This part joins a folding rotor arm to a drone's body. Positions are from the body's centre (outward) and the arm tube's axis (up). It stands between two plates 40 mm apart, centred on the axis, which end 211.7 mm out. Their M3 holes lie at 164, 184 and 204, 15 mm either side; the lower plate also takes 2.5 mm dowels at 170 and 198, on opposite sides. The arm's knuckle, 23.9 mm wide over its bushes' 10 mm flanges, turns on a 5 mm pin at 220, 19 below the axis, and the arm's flange closes on a face at 226. The arm folds down 90°, until its flange stops against the block 25 below the axis. A latch hook with a 23.6 mm wide barrel turns on a 4 mm pin at 218, 26 above; shut, it pulls the arm inward with about 300 N. An 8 mm harness and a 6 mm hose pass through lengthwise. The rotor lifts with up to 77 N, 430 mm beyond the fold pin. It works outdoors, in rain and fertiliser, and we build 7,200 a year.

Lift gives 77 x 0.43 = 33 N m, and the latch, 45 mm above the fold pin, adds 300 x 0.045 = 13.5 N m. The arm's flange bears up to 20 mm above the axis, 39 mm from the pin, so the face sees 1,200 N. The latch takes 300 N of that and the pin 900 N.

A hollow section suits this: it is stiff, and harness and hose run through it. I extrude it in 6061, saw 68 mm lengths and mill them. At 7,200 a year the die pays for itself. The section is 40 mm wide with 2.5 mm side walls and 2 mm webs. Four corner rails, 7 mm high, give the M3 screws their thread.

The section also has two ridges above and extra depth below. Milling leaves of these only the hook's ears and the fold ears. Each fold ear is 8 mm thick, so the pin bears on 2 x 8 x 5 = 80 mm², about 11 MPa. Both forks are 24 mm wide, which leaves the knuckle 0.1 mm of play. Extruded faces can be 0.2 mm too close for that and jam the arm, so the lower fork is milled wherever the bushes' flanges run, which is up to 14 mm below the axis. Its pocket is 12.5 mm deep, which takes it past the rails; at 10 mm it would stop 15 mm below the axis and leave the flanges' last millimetre between extruded faces. The rails are extruded 23 mm apart, so that the cutter has 0.5 mm to take off each.

Windows in all four walls save weight. Dowel holes are 2.48 mm, for a press fit. The block is anodised against fertiliser.

The model, in FreeCAD:

```python
"""Hinge block."""

import math

import FreeCAD as App
import Part
from FreeCAD import Vector

LEAD_IN = 0.3  # chamfer on pin bores
BODY_ROOM = 40
BLOCK_IN, BLOCK_STEP, JOINT_X, BLOCK_W = 158, 212, 226, 40
BLOCK_SCREWS = [(x, y) for x in (164, 184, 204) for y in (-15, 15)]
FORK, BLOCK_WEB, BLOCK_WALL, BLOCK_RAIL = 24, 2, 2.5, 7
RAIL_STOCK = 0.5  # on the rails' inner faces, milled off in the lower fork
FOLD_PIN = (220, -19)
FOLD_EAR = 6
FOLD_D = 5
HINGE_LOW = FOLD_PIN[1] - FOLD_EAR
BLOCK_DOWELS = [(170, -15), (198, 15)]
DOWEL_D = 2.5
HOOK_PIN = (218, 26)
LATCH_D = 4
HOOK_EAR = 5
EAR_Z = HOOK_PIN[1] + HOOK_EAR
X = Vector(1, 0, 0)
Y = Vector(0, 1, 0)
Z = Vector(0, 0, 1)


def drill(shape, at, way, d, depth):
    return shape.cut(Part.makeCylinder(d / 2, depth, at, way))


def lead_in(shape, at, way, d, size=LEAD_IN):
    """Chamfers the mouth of a bore that goes in along way."""
    return shape.cut(Part.makeCone(d / 2 + size, d / 2 - size, 2 * size, at, way))


def rounded_box(centre, size, r, along):
    """A box about centre, with its four edges parallel to along rounded."""
    size = Vector(*size)
    box = Part.makeBox(size.x, size.y, size.z, Vector(*centre) - size * 0.5)
    edges = [e for e in box.Edges
             if (e.Vertexes[1].Point - e.Vertexes[0].Point).cross(along).Length < 1e-6]
    return box.makeFillet(r, edges)


def both_sides(points):
    """An outline from its right half."""
    return [*points, *((-x, y) for x, y in reversed(points))]


def block_section():
    """The hinge block's extruded section: a square tube with four screw rails, two ridges above and one below."""
    outline = both_sides([(BLOCK_W / 2, HINGE_LOW), (BLOCK_W / 2, EAR_Z), (FORK / 2, EAR_Z), (FORK / 2, BODY_ROOM / 2)])
    points = [Vector(BLOCK_IN, y, z) for y, z in outline]
    length = JOINT_X - BLOCK_IN
    section = Part.Face(Part.makePolygon(points + points[:1])).extrude(X * length)
    middle = (BLOCK_IN + length / 2, 0, 0)
    section = section.cut(rounded_box(middle, (length + 10, FORK - 2 * RAIL_STOCK, BODY_ROOM - 2 * BLOCK_WEB), 1.5, X))
    return section.cut(rounded_box(middle, (length + 10, BLOCK_W - 2 * BLOCK_WALL, BODY_ROOM - 2 * BLOCK_RAIL), 1.5, X))


half = BODY_ROOM / 2


def block_side():
    """The block's side outline, with the hook's ears on top, extruded across the block."""
    def at(x, z):
        return Vector(x, -BLOCK_W, z)

    r = FOLD_EAR + 0.5
    bend = r * math.sqrt(0.5)
    hook_x, hook_z = HOOK_PIN
    side = Part.Wire([
        Part.makePolygon([at(BLOCK_IN, -half), at(BLOCK_STEP, -half), at(BLOCK_STEP, HINGE_LOW), at(JOINT_X - r, HINGE_LOW)]),
        Part.Arc(at(JOINT_X - r, HINGE_LOW), at(JOINT_X - r + bend, HINGE_LOW + r - bend), at(JOINT_X, HINGE_LOW + r)).toShape(),
        Part.makePolygon([at(JOINT_X, HINGE_LOW + r), at(JOINT_X, half), at(hook_x + HOOK_EAR, half), at(hook_x + HOOK_EAR, hook_z)]),
        Part.Arc(at(hook_x + HOOK_EAR, hook_z), at(hook_x, EAR_Z), at(hook_x - HOOK_EAR, hook_z)).toShape(),
        Part.makePolygon([at(hook_x - HOOK_EAR, hook_z), at(hook_x - HOOK_EAR, half), at(BLOCK_IN, half), at(BLOCK_IN, -half)]),
    ])
    return Part.Face(side).extrude(Y * (2 * BLOCK_W))


block = block_section().common(block_side())

# lightening windows
block = block.cut(rounded_box((183, 0, 0), (36, 20, 2 * BODY_ROOM), 4.5, Z))
block = block.cut(rounded_box((182, 0, 0), (32, 2 * BLOCK_W, 22), 4.5, Y))

# fork for the arm's knuckle
fork_depth = 12.5  # past the rails, so that the bushes' flanges meet only milled faces
block = block.cut(rounded_box((JOINT_X, 0, HINGE_LOW + fork_depth / 2), (32, FORK, fork_depth), 4.5, Z))

# side recesses
for y in (-BLOCK_W / 2, BLOCK_W / 2):
    block = block.cut(rounded_box((214, y, 2), (12, 2, 26), 4.5, Y))

for (x, z), d in ((FOLD_PIN, FOLD_D), (HOOK_PIN, LATCH_D)):
    block = drill(block, Vector(x, BLOCK_W / 2, z), -Y, d, BLOCK_W)
    block = lead_in(block, Vector(x, BLOCK_W / 2, z), -Y, d)
for x, y in BLOCK_DOWELS:
    block = drill(block, Vector(x, y, -half), Z, DOWEL_D - 0.02, BLOCK_RAIL)
for x, y in BLOCK_SCREWS:
    block = drill(block, Vector(x, y, -BODY_ROOM), Z, 3, 2 * BODY_ROOM)

result = block.removeSplitter()
Part.show(result)
```
